Lower half of a rail cutting carriage's housing; it carries the driving axle and the reducer. Datum in mm: x forward from the axle, y from the centre, z up from the plate.
- Axle at z 36.5, in flanged bushes 16 outside; flange seats at y ±83.1, wheels 68 across beyond them.
- Axle gear, 46 across, moves between y 22.6 and 40.6.
- Gearcase feet at z 16.5: M4 at (−73, −63), (−58, 5.5), (−14, −63), (−14, 5.5); 4 mm dowels at (−79, −8), (−19, −50). They set the gear centres.
- Upper half meets it at z 49: M4 at (−284, ±35), (±44.5, ±95); M5 from above at (72, ±57); 4 mm dowels at (−284, 0), (55, 0).
- M3 standoffs at z 24: x −242 and −162 at y 32 and 78; x −232 at y −45 and −71.
- Rail floor at z 2.5; stay above z 5. From y ±99.6 outward the rail's hems rise to z 9; stay clear of them too.
- Carries up to 160 N. 3,000 a year.

The part is a tub with many bosses at fixed places, and 3,000 a year pays for a die, so I cast it in A380. It parts at the seam and opens upward, with 5 mm walls and 1.5 degrees of draft.

The floor's inside lies at z 16, but the axle gear reaches down to z 13.5. The floor's underside, at z 11, clears the rail's hems by only 2 mm. Lowering the whole floor by 4 mm would put it 2 mm into them, so only a small sump drops under the gear, between the hems. Its inside is at z 12, 1.5 mm below the teeth, and its underside at z 7, 4.5 mm above the rail.

Cast faces are not good enough for gear centres. The gearcase stands on raised pads that are cut flat, with reamed dowel holes, and both bush seats are reamed in line through thickened walls. The screws beside the wheels pass through 4 mm ears at the seam. The two M5 screws thread into 7.5 mm ears in front.

CAD program (CadQuery, mm):

```python
"""Lower body."""

import math
import cadquery as cq

SIDES = (-1, 1)
DRAFT = 1.5  # degrees, on die castings
STOCK = 0.6
COARSE = {2.5: 0.45, 3: 0.5, 4: 0.7, 5: 0.8, 6: 1, 8: 1.25}
CLEARANCE = {2.5: 2.9, 3: 3.4, 4: 4.5, 5: 5.5, 6: 6.6, 8: 9}


def sin(degrees):
    return math.sin(math.radians(degrees))


def cos(degrees):
    return math.cos(math.radians(degrees))


def tan(degrees):
    return math.tan(math.radians(degrees))


def polar(radius, degrees, z=0):
    return cq.Vector(radius * cos(degrees), radius * sin(degrees), z)


RAIL_T = 2.5
WHEEL_D = 68
WHEEL_Y = 85.2
AXLE_Z = RAIL_T + WHEEL_D / 2
AXLE_BUSH = (12, 16, 12, 20)
BUSH_FLANGE = 2
AXLE_SEAT_Y = WHEEL_Y - 0.1 - BUSH_FLANGE
SEAM_Z = 49
PAN_Z = 11
SHELL_FRONT = 60
WALL = 5
CHIN_X = 65
NOSE_EYES = [(72, side * 57) for side in SIDES]
NOSE_PILLAR = 14
NOSE_EAR_T = 7.5
WELL_Y = 84
REAR_SCREWS = [(-284, side * 35) for side in SIDES]
WELL_SCREWS = [(x * 44.5, side * 95) for x in SIDES for side in SIDES]
BODY_SCREWS = REAR_SCREWS + WELL_SCREWS
SEAM_DOWELS, DOWEL_D, DOWEL_L = [(-284, 0), (55, 0)], 4, 10  # tight in the lower body, they locate the upper
PAN_HALF, PAN_WALL, PAN_STEP, PAN_FLANGE = 107, 5, -58, 4
PAN_SIDE = ((-295, SEAM_Z), (-294, 45), (-276, 35), (-262, PAN_Z), (53, PAN_Z), (CHIN_X - 1, SEAM_Z))
SUMP_HALF, SUMP_DEPTH = 13, 4  # room for the axle's gear
CASE_BOTTOM = 16.5
CASE_PILLARS = [(-73, -63), (-58, 5.5), (-14, -63), (-14, 5.5)]
CASE_SEATS = (-67.5, 10)
FOOT_DOWELS = [(-79, -8), (-19, -50)]
PINION_Y = CASE_SEATS[1] + BUSH_FLANGE + 0.1
PINION_HUB = 10
CLUTCH_AT = cq.Vector(-70, 17, 0)
GEAR_Y = PINION_Y + PINION_HUB + 0.5
GEAR_W = 8
CRANK_R = 28
CLUTCH_SWING = 60
SHIFT_ARM = 50
SHIFT_Z = 77
SHIFT_PIN_D = 6
SHIFT_GAP = 0.5
SHIFT_PIN_AT = cq.Vector(0, GEAR_Y - SHIFT_GAP - SHIFT_PIN_D / 2, SHIFT_Z)
FORK_PIVOT = SHIFT_PIN_AT + cq.Vector(SHIFT_ARM, 0, 0)
CRANK_HEADING = math.degrees(math.asin((FORK_PIVOT.y - CLUTCH_AT.y) / CRANK_R))  # a clutch fork shifts the axle gear; in mesh, it lies along x
CRANK_PINS = [CLUTCH_AT + polar(CRANK_R, CRANK_HEADING + angle, SHIFT_Z) for angle in (0, CLUTCH_SWING)]
FORK_REACH = [(at - FORK_PIVOT).Length for at in CRANK_PINS]
SHIFT = SHIFT_ARM * (CRANK_PINS[1].y - FORK_PIVOT.y) / FORK_REACH[1] - SHIFT_GAP
BOARD_AT = cq.Vector(-202, 62, 54)
STANDOFF = 30
BOARD_HOLES = [(side * 40, y) for side in SIDES for y in (-30, 16)]
MOTOR_SOCKET_AT = cq.Vector(-232, -58, BOARD_AT.z)
MOTOR_SOCKET_HOLES = [(0, side * 13) for side in SIDES]
STANDOFF_TOPS = [
    *(BOARD_AT + cq.Vector(x, y, 0) for x, y in BOARD_HOLES),
    *(MOTOR_SOCKET_AT + cq.Vector(x, y, 0) for x, y in MOTOR_SOCKET_HOLES),
]
BOARD_BOSSES = [(at.x, at.y, at.z - STANDOFF) for at in STANDOFF_TOPS]


def drilled(at, d, depth, tap=0, tap_depth=0):
    """A hole down from `at`, `depth` deep at its full diameter; tapped if said."""
    corners = [(0, 1.5), ((tap or d) / 2, 1.5)]
    if tap:
        corners += [(tap / 2, -tap_depth), (d / 2, -tap_depth)]
    corners += [(d / 2, -depth), (0, -depth - d / 2 / tan(59))]
    return cq.Workplane("XZ", origin=at).polyline(corners).close().revolve(360, (0, 0, 0), (0, 1, 0))


def tapped(at, thread, length):
    """A tapped hole, drilled three pitches deeper than its thread."""
    pitch = COARSE[thread]
    return drilled(at, round((thread - pitch + 0.001) * 10) / 10, length + 3 * pitch, thread, length)


def clear(at, thread, depth):
    return drilled(at, CLEARANCE[thread], depth)


def tapered_oblong(z, x0, x1, y0, y1, length, radius=0, draft=DRAFT, edge=0):
    """An oblong drawn down from z with draft (it narrows; a negative draft widens it), its far edge rounded."""
    inset = length * tan(draft)
    near = cq.Sketch().rect(x1 - x0, y1 - y0)
    far = cq.Sketch().rect(x1 - x0 - 2 * inset, y1 - y0 - 2 * inset)
    if radius:
        near = near.vertices().fillet(radius)
        far = far.vertices().fillet(radius - inset)
    solid = (
        cq.Workplane("XY", origin=((x0 + x1) / 2, (y0 + y1) / 2, z))
        .placeSketch(near, far.moved(cq.Location(cq.Vector(0, 0, -length))))
        .loft()
    )
    if edge:
        solid = solid.faces("<Z").edges().fillet(edge)
    return solid


def boss(at, d, length, draft=DRAFT):
    """A round boss or core down from `at`, d across there."""
    return cq.Solid.makeCone(d / 2, d / 2 - length * tan(draft), length, cq.Vector(*at), cq.Vector(0, 0, -1))


def nose_pillar(x, y, length, draft, edge):
    """An ear down from the seam, round toward the front and tied to the tub's front wall."""
    half, back = NOSE_PILLAR / 2, SHELL_FRONT - WALL - x
    inset = length * tan(draft)
    far, far_back = half - inset, back + inset
    return (
        cq.Workplane("XY", origin=(x, y, SEAM_Z))
        .moveTo(0, half)
        .lineTo(back, half)
        .lineTo(back, -half)
        .lineTo(0, -half)
        .threePointArc((half, 0), (0, half))
        .close()
        .workplane(offset=-length)
        .moveTo(0, far)
        .lineTo(far_back, far)
        .lineTo(far_back, -far)
        .lineTo(0, -far)
        .threePointArc((far, 0), (0, far))
        .close()
        .loft()
        .faces("<Z")
        .edges()
        .fillet(edge)
    )


def tub_form(inset):
    """The lower body's tub; with a wall's inset, the room in it."""
    depth, corner, edge = SEAM_Z - PAN_Z - inset, 4 if inset else 7, 2.5 if inset else 6
    rear = tapered_oblong(SEAM_Z, -300, PAN_STEP - inset, inset - PAN_HALF, PAN_HALF - inset, depth, corner, edge=edge)
    front = tapered_oblong(SEAM_Z, PAN_STEP - 20, CHIN_X + 10, inset - WELL_Y, WELL_Y - inset, depth, edge=edge)

    corners = [(PAN_SIDE[0][0], SEAM_Z + 10), *PAN_SIDE, (PAN_SIDE[-1][0], SEAM_Z + 10)]
    side = cq.Wire.makePolygon([cq.Vector(x, 0, z) for x, z in corners], close=True)
    side = side.fillet(6, [v for v in side.Vertices() if v.Z < 40])
    if inset:
        side = side.offset2D(-inset, "intersection")[0]
    profile = cq.Workplane("XZ").add(side).toPending().extrude(PAN_HALF + 5, both=True)
    return rear.union(front).intersect(profile)


def sump_form(wall):
    y0, y1 = GEAR_Y - 3 - wall, GEAR_Y + GEAR_W + SHIFT + 3 + wall
    return tapered_oblong(
        PAN_Z + PAN_WALL + 0.5 - wall, -SUMP_HALF - wall, SUMP_HALF + wall, y0, y1, SUMP_DEPTH + 0.5, 3 + wall, 10
    )


def lower_room():
    room = tub_form(PAN_WALL).union(sump_form(0))
    for x, y in REAR_SCREWS:
        room = room.cut(boss((x, y, SEAM_Z), 16.5, 36, -DRAFT))
    for x, y in SEAM_DOWELS:
        room = room.cut(boss((x, y, SEAM_Z), 10, 36, -DRAFT))
    for x, y in CASE_PILLARS + FOOT_DOWELS:
        room = room.cut(boss((x, y, CASE_BOTTOM + STOCK), 12, 5, -5))
    for at in BOARD_BOSSES:
        room = room.cut(boss(at, 7.5, at[2] - PAN_Z, -2))
    for side in SIDES:
        y0, y1 = sorted((side * (WELL_Y - 9.5), side * 95))
        room = room.cut(tapered_oblong(SEAM_Z, -11.5, 11.5, y0, y1, 40, 3, -1))
    return room


def cast_lower_body():
    pan = tub_form(0).union(sump_form(PAN_WALL))
    for x, y in WELL_SCREWS:
        y0, y1 = sorted((math.copysign(WELL_Y - 5, y), math.copysign(PAN_HALF - 1, y)))
        x0, x1 = (PAN_STEP - 3, x + 7) if x < 0 else (x - 7, x + 11)
        pan = pan.union(tapered_oblong(SEAM_Z, x0, x1, y0, y1, PAN_FLANGE, 5, 3))
    for x, y in NOSE_EYES:
        pan = pan.union(nose_pillar(x, y, NOSE_EAR_T, 3, 4.5))
    pan = pan.cut(lower_room())
    for x, y in REAR_SCREWS:
        pan = pan.cut(boss((x, y, SEAM_Z - PAN_FLANGE), 10.5, 34, -DRAFT))
    return pan


pan = cast_lower_body()

# flat seats for the case
pan = pan.cut(
    cq.Workplane("XY", origin=(0, 0, CASE_BOTTOM)).pushPoints(CASE_PILLARS + FOOT_DOWELS).circle(14 / 2).extrude(2)
)

LOWER_HOLES = [
    *(clear((x, y, SEAM_Z), 4, PAN_FLANGE + 1) for x, y in BODY_SCREWS),
    *(clear((x, y, CASE_BOTTOM), 4, 7) for x, y in CASE_PILLARS),
    *(tapped(at, 3, 7) for at in BOARD_BOSSES),
    *(tapped((x, y, SEAM_Z), 5, NOSE_EAR_T + 2) for x, y in NOSE_EYES),
]
PAN_DOWEL_HOLES = [
    *(drilled((x, y, SEAM_Z), DOWEL_D, DOWEL_L / 2 + 1) for x, y in SEAM_DOWELS),
    *(drilled((x, y, CASE_BOTTOM), DOWEL_D, 7) for x, y in FOOT_DOWELS),
]
for hole in LOWER_HOLES + PAN_DOWEL_HOLES:
    pan = pan.cut(hole)

# the axle's bush seats and bore
for side in SIDES:
    pan = pan.cut(
        cq.Solid.makeCylinder(
            (AXLE_BUSH[3] + 1) / 2, 3, cq.Vector(0, side * AXLE_SEAT_Y, AXLE_Z), cq.Vector(0, side, 0)
        )
    )
pan = pan.cut(
    cq.Solid.makeCylinder(AXLE_BUSH[1] / 2, 2 * WELL_Y, cq.Vector(0, -WELL_Y, AXLE_Z), cq.Vector(0, 1, 0))
)

result = pan
```
